A drone's polyethylene tank hangs on four M6 bolts. Each bolt passes a tank ledge 18 mm thick, through a round-ended slot of 13.6 x 11.6 mm, with a metal pad above and an 18 mm washer below. Full tank and battery put about 80 N on each bolt in a 2 g landing. The bolts are drawn to 5 kN and must stay tight for seasons, although the plastic creeps. The tank's shrinkage varies, so the slots can sit up to 1.5 mm off along their length and 0.7 mm off across it. Find a way to keep the bolts tight. 1600 a year.

The clamping force has to bypass the plastic, so a metal bush stands in each slot between pad and washer. It is as long as the ledge is thick, 18 mm; the washer then holds the tank up while the bolt tightens on metal.

Drawn 6061 tube, 10 mm outside with a 1.8 mm wall, leaves a 6.4 mm bore for the bolt. Its section is 46 mm², so 5 kN presses it with 108 MPa, well under yield at about 276. In the slot it has 1.8 mm to spare each way along and 0.8 mm across, more than either shift needs alone. When both come at once, the slot's round ends leave it 0.8 mm from the centre of their arc, and it needs √(0.5² + 0.7²) = 0.86 mm; its 0.2 mm of play round the bolt makes up the difference.

It only has to be sawn and deburred.

The part in CadQuery (millimetres):

```python
"""Tank bush, a plain tube. It stands upright in the tank, but lies along x here, with the washer's end at x = 0."""

import cadquery as cq

LEDGE_T = 18
BUSH_D = 10
BUSH_WALL = 1.8

d = BUSH_D
wall = BUSH_WALL
length = LEDGE_T

result = cq.Workplane("YZ").circle(d / 2).circle(d / 2 - wall).extrude(length)
```
